In a robot's elbow gearcase, this spur wheel drives a hollow shaft. Distances run forward from the gearcase's rear face, in mm.

- Pinion: 33 teeth, module 1.5, 20°, cut 0.075 thin, at 52 to 72; centre distance 69.
- Hollow shaft: 40 diameter, starting at 67, with a 6 × 6 × 20 key centred at 82.
- The shaft's bearing begins at 95. Its inner ring is 47 outside, and the wheel must butt against that ring only.
- A 25 mm tube turns inside the shaft at another speed. The wheel also carries the tube's bearing, 25 × 47 × 12, at 53 to 65.
- Another wheel's hub ends at 51.5.
- Peak torque 17 N m, reversing, at up to 2,100 rpm, in grease.
- The teeth can't be ground. The mesh must accept 0.2 of runout and centre error.
- 300 a year.

A centre distance of 69 mm at module 1.5 means 92 teeth in all, so this wheel has 59. At 17 N m the teeth carry about 385 N over a 15 mm face, roughly 40 MPa at the root. The pinion overlaps them at both ends.

I turn the blank from 16MnCr5, hob it, broach the keyway, case-harden it and grind only the bores. The teeth are cut 0.075 mm thin, like the pinion's, to allow for runout: that makes 0.15 mm of backlash, and 0.2 mm of runout and centre error takes up 0.146 mm.

The rear bore takes the tube's bearing with a light press and ends in a shoulder at 65. Ahead of it the 40 mm bore slides on the shaft. A 60 mm hub leaves a 10 mm wall for an M5 set screw, a quarter turn from the key.

The hub ends in a collar of 45 mm, smaller than the 47 mm inner ring, so it can't rub the bearing's seal. The keyway is broached right through and splits this collar, which only has to butt.

The part in CadQuery (millimetres):

```python
"""J4 wheel."""

import math
import cadquery as cq

LEAD = 0.5  # lead-in chamfer of seats and shafts
TIGHT = 0.01  # on the diameter: one ring of a bearing is pressed by so much, and the other slides with as much play
BACKLASH = 0.075  # off each gear's teeth, so that a mesh takes up 0.2 of runout and centre error

J4_SHAFT_D = 40
KEY_WIDTH = 6
KEY_ROOF = J4_SHAFT_D / 2 - 3.5 + 6 + 0.3
MODULE, TEETH = 1.5, 59
START, SHOULDER, COLLAR, END = 53, 68, 93, 95


def polar(radius, angle):
    return radius * math.cos(math.radians(angle)), radius * math.sin(math.radians(angle))


def flank(module, teeth, root, backlash, tip, count=6):
    """One side of the gap between two involute teeth, from root to tip: (radius, angle from the gap's middle)."""
    pitch, pressure = module * teeth / 2, math.radians(20)
    base, low, high = pitch * math.cos(pressure), pitch - root * module, pitch + tip * module

    def angle(radius):
        roll = math.acos(min(base / radius, 1))
        return math.degrees((math.pi * module / 2 + backlash) / (2 * pitch) - math.tan(pressure) + pressure + math.tan(roll) - roll)

    return [(r, angle(r)) for r in (low + (high - low) * k / count for k in range(count + 1))]


side = flank(MODULE, TEETH, 1.25, BACKLASH, 1)
flanks = [[polar(r, 360 * (k + 0.5) / TEETH + way * angle) for r, angle in side[::way]] for k in range(TEETH) for way in (-1, 1)]

outline = cq.Workplane("XY", origin=(0, 0, START)).moveTo(*flanks[-1][-1])
for points in flanks:
    outline = outline.lineTo(*points[0]).spline(points[1:], includeCurrent=True)
toothed = outline.close().extrude(SHOULDER - START)

hub = cq.Workplane("XY", origin=(0, 0, SHOULDER)).circle(60 / 2).extrude(COLLAR - SHOULDER).edges(">Z").chamfer(LEAD)
collar = cq.Workplane("XY", origin=(0, 0, COLLAR)).circle(45 / 2).extrude(END - COLLAR).edges(">Z").chamfer(LEAD)

# bearing seat and shaft bore
seat_r, bore_r = (47 - TIGHT) / 2, (J4_SHAFT_D + 2 * TIGHT) / 2
bore = (
    cq.Workplane("XZ")
    .polyline([
        (0, START),
        (seat_r + LEAD, START),
        (seat_r, START + LEAD),
        (seat_r, 65),
        (bore_r + LEAD, 65),
        (bore_r, 65 + LEAD),
        (bore_r, END - LEAD),
        (bore_r + LEAD, END),
        (0, END),
    ])
    .close()
    .revolve(360, (0, 0, 0), (0, 1, 0))
)

# its keyway cuts clean through the collar at the bearing
keyway = cq.Workplane("XY", origin=(0, 0, START)).box(KEY_ROOF, KEY_WIDTH, END - START, centered=(False, True, False))

# a set screw comes in from +y
set_screw_hole = cq.Workplane("XZ").moveTo(0, 82).circle(5 / 2).extrude(-32)

result = toothed.union(hub).union(collar).cut(bore).cut(keyway).cut(set_screw_hole)
```
